- One of two beams that squeeze a transformer's top yoke from front and rear. Core and coils, 250 kg, are also hoisted by them.
- Datum: core middle, yoke top and the liner face that the beam presses on.
- Liner: 490 mm long, 90 mm high.
- M12 bolts at x = ±262, 26 mm below the yoke top, tightened to 15 N m. Two glass bands help at x = ±100.
- Coil blocks push up from 58 mm below the yoke top, between 12 and 50 mm out from the liner.
- On a line 29 mm out from the liner: M10 tie rods from below at x = ±305; M10 lifting eyes on top at x = ±220, 613 N each; M8 bolts for terminal arms below at x = ±360; an M8 earth bolt at x = 0, 6 mm above the yoke top.
- Indoor air. 3,000 a year.

The beam needs a flat back for the liner and ledges above and below for everything else. A channel with its flanges outward gives all three. It is 750 mm long, 64 mm high and 50 mm deep.

Each M12 bolt pulls about 15 / (0.2 x 0.012) = 6.25 kN. With even pressure under the liner and no help from the bands, the middle sees 6,250 x (262 - 122.5) = 872,000 N mm. The section there, less its earth hole, has about 5,200 mm³, so the stress is near 170 MPa. S355 steel 4.76 mm thick carries that at half its yield.

The yoke bolts pass beyond the core's ends, so the yoke needs no holes. All flange holes share one line 29 mm from the back, clear of the bends. Front and rear clamps are the same part; at the rear the arm and earth holes stay empty.

Blanks are laser cut, folded and painted. The seats of the earth bolt and the tie rods are masked and stay bare, as the core is earthed through them.

The part in CadQuery (millimetres):

```python
"""Upper clamp. z = 0 is its underside, 58 mm below the yoke top."""

import cadquery as cq

FRAME, FRAME_R = 4.76, 7
CORNER_R = 2
CLEAR = {6: 7.5, 8: 9, 10: 11, 12: 13.5}  # hole for each thread
CLAMP_W, CLAMP_H, CLAMP_L = 50, 64, 750
GAUGE = 29  # from a channel's back to its flange holes
YOKE_BOLT_X, TIE_X, ARM_X, LIFT_X = 262, 305, 360, 220  # the yoke bolts take 15 N m: more would raise the core loss


def mirrored(x, y):
    return [(x, y), (-x, y)]


web = cq.Workplane("XZ")
lower_flange = cq.Workplane("XY")
upper_flange = cq.Workplane("XY", origin=(0, 0, CLAMP_H))

# hole diameter, face it starts from, direction of the cut, points
HOLES = [
    (CLEAR[12], web, -1, mirrored(YOKE_BOLT_X, CLAMP_H / 2)),
    (CLEAR[10], lower_flange, 1, mirrored(TIE_X, GAUGE)),
    (CLEAR[10], upper_flange, -1, mirrored(LIFT_X, GAUGE)),
    (CLEAR[8], lower_flange, 1, mirrored(ARM_X, GAUGE)),
    (CLEAR[8], upper_flange, -1, [(0, GAUGE)]),
]

# channel, open to the front and at both ends
piece = (
    cq.Workplane("XY")
    .box(CLAMP_L, CLAMP_W, CLAMP_H, centered=(True, False, False))
    .edges("|X and <Y")
    .fillet(FRAME_R + FRAME)
    .faces(">Y or <X or >X")
    .shell(-FRAME)
)

# outer corners of the flanges
piece = piece.edges("|Z and >Y").fillet(CORNER_R)

for d, face, direction, points in HOLES:
    piece = (
        piece.copyWorkplane(face)
        .pushPoints(points)
        .circle(d / 2)
        .cutBlind(direction * 2 * FRAME)
    )

result = piece
```
